Please design the bar that carries the left guide rail along one section of a robot track. Datum: the bar's centreline, positive toward the track's middle; the rail's seat; the section's mid-length.

- Below: a steel deck plate, 25 under the seat, its edge at -55. The bar is fixed to it.
- Rail: 45 wide, centred at +32, M12 screws every 105 mm, one at mid-length. It is pushed outward against a strip 19.6 wide, welded on later.
- Switch dog: 24 wide, centred at -43, M6 screws at -592.5 and -402.5, or at -758.5 and -568.5 along the bar.
- Splice bar on the outer side: M12 screws 74 and 152 from the joint plane, a 12 mm dowel at 113.
- End stop on either end: M12 at -38, 0 and +38, pulling up to 51 kN each. These holes and the splice bar's lie 12.5 under the seat.

Sections repeat every 1,785 mm with 4 mm between bars. A guide block loads the rail with about 8 kN. All sections take the same bar: 600 a year.

Everything on this bar is located from the rail, so the rail's seat is ground before any hole is drilled.

It is sawn from S235 bar, 110 x 25.4 mm and 1,781 long, and welded to the deck. Then 0.4 mm is ground off from +9.5 to the inner edge, under the rail only. That leaves the seat 25 above the deck and saves grinding the rest. The width takes dog, strip and rail side by side, with the rail ending 0.5 inside the edge.

Before welding, the lower outer edge gets a 5 mm chamfer at 45 degrees, which is welded full and dressed flush. With a square edge, the bar couldn't be welded properly along its outer side: it ends flush with the deck, which leaves no corner for a fillet, and a raised seam would hold the splice bar off. The chamfer ends 20 under the seat, 1 mm below the mouths of the dowel holes.

Holes are drilled after grinding, from the rail's shoulder, so weld distortion doesn't shift them. There are 17 M12 threads for the rail. Both dog positions are drilled in every bar, so that one bar fits all three sections. The M6 hole at -758.5 passes between a splice screw and the dowel, 18 and 21 mm from their axes.

The end threads are 29 deep, more than two diameters for the 51 kN, and stop short of the last rail hole at 840.

The part in CadQuery (millimetres):

```python
"""Left ledge."""

import math
import cadquery as cq

PITCH = {6: 1, 12: 1.75}
TAP_DRILL = {6: 5, 12: 10.2}
DRILL_POINT = 0.3  # height of a 118 degree point, in diameters
LEAD_IN = 0.5
REAMING = 0.2
SECTION = 1785
BED_FAR = 1155
SECTIONS = [BED_FAR - SECTION * (k + 0.5) for k in range(3)]  # bed and trough are spliced from three lengths
BED_NEAR = SECTIONS[-1] - SECTION / 2
JOINT_GAP = 4  # between the ends of decks and ledges, and twice that between the beams: only the dowels space the sections
LEDGE_LENGTH = SECTION - JOINT_GAP
BED_ENDS = (BED_NEAR + JOINT_GAP / 2, BED_FAR - JOINT_GAP / 2)
LEDGE, LEDGE_X = (110, 25), 302
LEDGE_STOCK = 0.4
WELD_CHAMFER = 5  # on the lower outer edge, which is flush with the deck's: welded full and dressed flush, for the splice bar
RAIL, RAIL_X, RAIL_PITCH = (45, 38), 270, 105  # size 45 profile rail, ISO 12090-1
DATUM_X = RAIL_X + RAIL[0] / 2 - LEDGE_X
RAIL_SCREWS = 25
STOP_PLATE = 25.4
BUFFER = (80, 80)
SPLICE = (20, 390)
OVERRUN = 380  # from the switch's trip to the buffers: 150 in the 0.1 s until the brake bites, 202 of braking from 1.5 m/s
DOG = (24, OVERRUN + 60, 25)
DOG_X = -43
CARRIAGE_Y = (-785, 350)
TRAVEL = (BED_ENDS[0] + BUFFER[1] - CARRIAGE_Y[0], BED_ENDS[1] - BUFFER[1] - CARRIAGE_Y[1])
SWITCH_NOSE = (4, -13)
DOG_Y = [end + way * (DOG[1] / 2 - OVERRUN) + CARRIAGE_Y[0] + SWITCH_NOSE[1] for end, way in zip(TRAVEL, (-1, 1))]


def cutter(wall):
    """What a hole takes away, along +z from its mouth."""
    return cq.Workplane("XZ").polyline([(0, 0), *wall]).close().revolve(360, (0, 0, 0), (0, 1, 0)).val()


def tapped(size, length, grip):
    """The tapped hole for a screw that clamps a part grip thick."""
    depth = math.ceil(length - grip + 2 * PITCH[size])
    r, core, deep = size / 2, TAP_DRILL[size] / 2, depth + 2 * PITCH[size]
    return cutter([(r, 0), (r, depth), (core, depth), (core, deep), (0, deep + 2 * core * DRILL_POINT)])


def reamed(size, length, grip):
    """For dowels: their holes in the piece that they are driven into."""
    depth = length - grip + 1
    r, core, deep = size / 2, (size - REAMING) / 2, depth + 0.5
    return cutter([(r + LEAD_IN, 0), (r, LEAD_IN), (r, depth), (core, depth), (core, deep), (0, deep + 2 * core * DRILL_POINT)])


def drill(body, tool, way, spots):
    """Cuts like holes that point the same way."""
    tools = [tool.moved(cq.Plane(at, normal=way).location) for at in spots]
    return body.cut(cq.Workplane("XY").newObject(tools))


def section_under(y):
    return int((BED_FAR - y) // SECTION)


side = -1
half = LEDGE[0] / 2
middle = -LEDGE[1] / 2

bar = (
    cq.Workplane("XZ")
    .polyline([
        (-half, LEDGE_STOCK),
        (side * DATUM_X, LEDGE_STOCK),
        (side * DATUM_X, 0),
        (half, 0),
        (half, -LEDGE[1]),
        (-half + WELD_CHAMFER, -LEDGE[1]),
        (-half, -LEDGE[1] + WELD_CHAMFER),
    ])
    .close()
    .extrude(LEDGE_LENGTH / 2, both=True)
)

# rail screws
rail_y = [RAIL_PITCH * (k - (RAIL_SCREWS - 1) / 2) for k in range(RAIL_SCREWS)]
rail_spots = [(side * (RAIL_X - LEDGE_X), y, 0) for y in rail_y if abs(y) < SECTION / 2]
bar = drill(bar, tapped(12, 40, 21), (0, 0, -1), rail_spots)

# splice screws and dowels
splice_spots = [(-half, end * (SECTION / 2 - y), middle) for end in (-1, 1) for y in (74, 152)]
bar = drill(bar, tapped(12, 40, SPLICE[0]), (1, 0, 0), splice_spots)
dowel_spots = [(-half, end * (SECTION / 2 - 113), middle) for end in (-1, 1)]
bar = drill(bar, reamed(12, 40, SPLICE[0]), (1, 0, 0), dowel_spots)

# stop screws
for end in (-1, 1):
    stop_spots = [(x, end * LEDGE_LENGTH / 2, middle) for x in (-38, 0, 38)]
    bar = drill(bar, tapped(12, 50, STOP_PLATE), (0, -end, 0), stop_spots)

# dog screws
dog_spots = [(DOG_X, y - SECTIONS[section_under(y)] + v, LEDGE_STOCK) for y in DOG_Y for v in (-95, 95)]
bar = drill(bar, tapped(6, 25, 13), (0, 0, -1), dog_spots)

result = bar
```
